This plate is the floor of a six-armed drone's frame. A second plate lies 26 mm above it. Datum: body centre, y toward the tail, an arm every 60 degrees from x.

- Arm tongues, 8 mm wide: M3 at radii 118 and 146. Each arm pulls 370 N outward in this plate.
- Body shells: twelve 3.5 mm screws at radius 129, 18 degrees either side of each arm.
- Leg units: M3 at (±89, ±8.5) and (±133, ±8.5). A separate stiffener spreads their bending.
- Battery box: M3 at (±61, ±42).
- Circuit board: M3 on a 45 mm square.
- Battery socket: M3 at (±8, 110). Its leads rise at (43, -25), and the socket must pass endwise there through 20 x 30 mm.
- Antenna studs: 6 mm, radius 127, at 30 and 150 degrees.
- Cable grommets: 11 mm holes at (72, 24) and (-72, -24).
- Leg controllers: two, 32 x 20 mm, bonded on top at (82, 48) and (-82, -48).
- Payload cable: 3 mm, passes down through the plate at about (-45, 84).
- Room: radius 139 between arms.
- Low mass; 300 a year.

Every interface is a hole or a bonding area in one plane, so a flat laser-cut sheet does the whole job without tooling. I choose 1.9 mm 6061-T6, anodised black.

The outline is a disc of 135 mm radius, which leaves 4 mm outside the shell screws' 4 mm holes. Six lobes reach out to 152 mm to cover the outer tongue screws. Each lobe is 28 mm wide. Across a screw hole 24.6 x 1.9 mm remains, so 370 N gives 8 MPa. The width also takes in the leg units' outer screws, 8.5 mm off the arm's line.

Strength is ample, so I remove metal: a 44 mm hole in the centre, five rounded windows, and four 24 mm holes inboard of the front and rear arms. The hole at 120 degrees also passes the payload cable. At 30 and 210 degrees the sheet stays whole under the leg controllers. The lead opening is the full 20 x 30 mm, as the socket has to pass through it.

CAD program (CadQuery, mm):

```python
"""Lower plate."""

from math import cos, hypot, radians, sin
import cadquery as cq

ARMS = 6
BOSS_R = 129
BOSS_TURN = 18
SCREW_HOLE = 4
BOX_EARS = [(x, y) for x in (-61, 61) for y in (-42, 42)]
SOCKET_SCREWS = [(-8, 110), (8, 110)]
INLET_AT = (43, -25)
INLET_WAY = (20, 30)
ANTENNA_R = 127
ANTENNA_TURNS = (30, 150)
STUD_D = 6
PLATE_T = 1.9
M3_HOLE = 3.4
LOWER_R = 135
LOBE_R = 152
LOWER_LOBE = 28
TONGUE_BOLTS = (118, 146)
BOARD_SQUARE = 45
GROMMET_AT = (72, 24)
GROMMET_HOLE = 11
PIVOT_X = 118
POST_X = -29
BLOCK_X = 15
POST_BOLT_Y = 8.5


def polar(r, angle):
    return r * cos(radians(angle)), r * sin(radians(angle))


def square(side, other=None):
    return [(x * side / 2, y * (other or side) / 2) for x in (-1, 1) for y in (-1, 1)]


def half_turn(points):
    """The points, and the same points turned by 180 degrees."""
    return points + [(-x, -y) for x, y in points]


def rounded_block(length, width, radius, at, turn=0):
    """A block as thick as the plate, with rounded corners, turned about its own centre."""
    return (
        cq.Workplane("XY")
        .rect(length, width)
        .extrude(PLATE_T)
        .edges("|Z")
        .fillet(radius)
        .rotate((0, 0, 0), (0, 0, 1), turn)
        .translate((at[0], at[1], 0))
    )


SHELL_SCREWS = [polar(BOSS_R, k * 360 / ARMS + s * BOSS_TURN) for k in range(ARMS) for s in (-1, 1)]
ANTENNAS = [polar(ANTENNA_R, angle) for angle in ANTENNA_TURNS]
RETRACT_BOLTS = [(PIVOT_X + x, s * POST_BOLT_Y) for x in (POST_X, BLOCK_X) for s in (-1, 1)]


def spider(radius, lobe):
    """A centre plate: a disc with a lobe and two bolt holes for each hinge tongue."""
    plate = cq.Workplane("XY").circle(radius).extrude(PLATE_T)
    for k in range(ARMS):
        angle = k * 360 / ARMS
        plate = plate.union(rounded_block(LOBE_R, lobe, 5, polar(LOBE_R / 2, angle), angle))
    plate = (
        plate.edges("|Z")
        .filter(lambda e: abs(hypot(e.Center().x, e.Center().y) - radius) < 0.01)
        .fillet(6)
    )
    bolts = [polar(r, k * 360 / ARMS) for r in TONGUE_BOLTS for k in range(ARMS)]
    return plate.faces(">Z").workplane(origin=(0, 0, 0)).pushPoints(bolts).hole(M3_HOLE)


plate = (
    spider(LOWER_R, LOWER_LOBE)
    .faces(">Z")
    .workplane(origin=(0, 0, 0))
    .pushPoints([(0, 0)])
    .hole(2 * 22)
    .pushPoints(SHELL_SCREWS)
    .hole(SCREW_HOLE)
    .pushPoints(BOX_EARS + square(BOARD_SQUARE) + SOCKET_SCREWS + half_turn(RETRACT_BOLTS))
    .hole(M3_HOLE)
    .pushPoints(ANTENNAS)
    .hole(STUD_D + 0.4)
    .pushPoints(half_turn([GROMMET_AT]))
    .hole(GROMMET_HOLE)
    .pushPoints(half_turn([polar(96, a) for a in (60, 120)]))
    .hole(2 * 12)
)

plate = plate.cut(rounded_block(*INLET_WAY, 3, INLET_AT))

# lightening
for at in half_turn([polar(101, -30)]):
    plate = plate.cut(rounded_block(36, 56, 8, at, -30))
for at in half_turn([(0, 56)]):
    plate = plate.cut(rounded_block(40, 36, 8, at))
plate = plate.cut(rounded_block(56, 36, 8, (0, -101)))

result = plate
```
